- Cover for a hand opening in the back of a gear hobbing machine's hollow column. Fitters reach the counterweight through it.
- The opening is an upright slot with round ends, 170 mm high and 120 mm wide, in a 20 mm iron wall. Its centre is the datum.
- The wall outside is flat as cast for 146 mm to each side, 228 mm down and 470 mm up.
- A 140 kg counterweight travels 50 mm behind the wall's inner face. The cover must come off only with a tool, and nothing on it may reach in that far.
- It carries no load but its own weight and knocks from the workshop.
- Chips, iron dust and splashed cutting oil must stay out; there is no liquid pressure.
- Sixty a year.

Because a heavy weight moves behind it, this is a screwed plate and not a door. Four M8 socket screws hold it, and without a key it stays shut.

The plate is 200 x 216 mm and overlaps the slot by 40 mm at the sides and 23 mm at top and bottom. The screws sit at 80 mm across and 65 mm up and down from the centre, beside the slot's round ends, where the wall has the most room for threads. The back is flat, so nothing enters the column.

It is sand-cast in grey iron, 9.5 mm thick, and weighs about 2.8 kg, which one hand can hold while the screws go in. The rim has 1.5 degrees of draft and the corners a 45 mm radius.

Only the screw holes are machined. Each gets a 15 mm spot face, 1.5 mm deep, since a head would bear unevenly on cast skin. The joint stays as cast, and a soft gasket closes it. Bare, it would stop chips but not dust or oil: two cast faces of this size can stand some tenths of a millimetre apart, and iron dust and creeping oil get through that.

The gasket is closed-cell nitrile sponge, which is oil-proof, 3 mm thick. Solid rubber with so wide a face would hardly give. Sponge alone would leave the screws so slack that they could shake loose or be turned by hand, so a steel M10 washer, 2 mm thick, lies round each of them in the gasket. The screws are drawn up tight on these washers, which leaves the sponge about 2 mm thick, and that 1 mm of squeeze takes up the gaps. The gasket is cut to the plate's outline, open at the slot and round the four washers, and glued to the plate as they are, so that all come off together. The screws are M8 x 20: 8 mm lie in the plate and at most 3 mm in the gasket, which leaves at least 9 mm in the wall, ample for so light a cover. The program draws the plate alone, 3 mm off the wall, as it stands before the gasket is squeezed.

The part in OpenSCAD (millimetres):

```openscad
// Column hatch, drawn in the machine's frame: the slot's centre, on the wall's
// outer face, lies at [COLUMN_BACK, 0, HATCH_Z] and not at the origin.

$fn = 192;

SPOT = 1.5;
DRAFT = tan(1.5);
COLUMN_BACK = -660;
HATCH_Z = 1025;
GASKET = 3;  // sponge between wall and plate, before it is squeezed

// ISO4762 M8 screws
HATCH_SCREWS = [for (z = [-65, 65], y = [-80, 80]) [z, y]];
GRIP = 8;
CLEARANCE = 9;
CAP_HEAD = 13;
COUNTERBORE = CAP_HEAD + 2;

HATCH = [216, 200, GRIP + SPOT];  // height, width, thickness
CORNER = 45;
eps = 0.01;

// A block that narrows with the draft from its base.
module tapered(size, r) {
    hull()
        for (x = [-1, 1], y = [-1, 1])
            translate([x * (size.x / 2 - r), y * (size.y / 2 - r), 0])
                cylinder(h = size.z, r1 = r, r2 = r - size.z * DRAFT);
}

// Clearance hole and counterbore for a screw.
module clear() {
    translate([0, 0, -eps])
        cylinder(h = GRIP + 2 * eps, d = CLEARANCE);
    translate([0, 0, GRIP])
        cylinder(h = SPOT + eps, d = COUNTERBORE);
}

module column_hatch() {
    difference() {
        tapered(HATCH, CORNER);
        for (p = HATCH_SCREWS)
            translate(p) clear();
    }
}

// The hatch's thickness runs along -x, its height along z.
translate([COLUMN_BACK - GASKET, 0, HATCH_Z])
    rotate([0, -90, 0])
        column_hatch();
```
